The harness of a welding robot runs up a channel in the cast lower arm. This part closes the channel, and the welding lead is clipped on top of it.

All positions are from the lower left corner of the arm's milled seat, x across and z up:
- The seat is 100 × 324 mm. The channel in it is about 70 mm wide. From 73 to 273 mm up it is only a recess 5 mm deep: there the harness runs in a tunnel under a cast roof.
- M5 threads for the cover lie at (92, 28), (92, 162), (92, 302), (8, 8), (8, 162) and (8, 316).
- Two clips for the 22 mm lead have their M5 screws at (7, 34) and (7, 288). These go through the cover into the arm.
- Spatter, knocks against jigs, and hands on its edges.
- 1,500 a year, removed whenever a harness is changed.

What is wanted is a lid that survives knocks and comes off easily. A flat sheet does it: 2 mm DC01 steel, laser cut and painted. Spatter that would burn into plastic only marks the paint.

The outline is 100 × 324 mm with 8 mm corners, so it ends with the seat and no edge overhangs to catch a jig. Six 5.5 mm holes take the cover's own screws, at most 154 mm apart, which holds the sheet down along both sides of the channel.

Two more 5.5 mm holes let the clip screws pass into the casting. The lead's pull therefore goes to the arm, and the sheet is only clamped between. The holes nearest the edge keep 4.2 mm of metal.

The blank is long for a tumbling drum, so its outer edge is broken on the mill before painting.

The model, in FreeCAD:

```python
"""Arm cover, lying on its inner face: x runs across the arm, y up it.

The origin is on the axis of the arm's lower joint, so the seat's lower left corner is at (-110, 122).
"""

import FreeCAD as App
import Part
from FreeCAD import Vector

CLEARANCE = {3: 3.4, 4: 4.5, 5: 5.5, 6: 6.6, 8: 9, 10: 11, 16: 18}

SHEET = 2  # flat covers

LEAD_D = 22
CLIP_EAR = 8
ARM_COVER = (-110, -10, 122, 446, 8)
ARM_COVER_SCREWS = [(-18, 150), (-18, 284), (-18, 424), (-102, 130), (-102, 284), (-102, 438)]
ARM_LEAD_CLIPS = [(-84, z) for z in (156, 410)]

u0, u1, v0, v1, r = ARM_COVER
points = ARM_COVER_SCREWS + [(x - LEAD_D / 2 - CLIP_EAR, z) for x, z in ARM_LEAD_CLIPS]
size = 5
thickness = SHEET

cover = Part.makeBox(u1 - u0, v1 - v0, thickness, Vector(u0, v0, 0))
corners = [e for e in cover.Edges if e.BoundBox.ZLength > thickness / 2]
cover = cover.makeFillet(r, corners)

holes = [Part.makeCylinder(CLEARANCE[size] / 2, thickness + 2, Vector(x, y, -1)) for x, y in points]
cover = cover.cut(holes)

result = cover
Part.show(result)
```
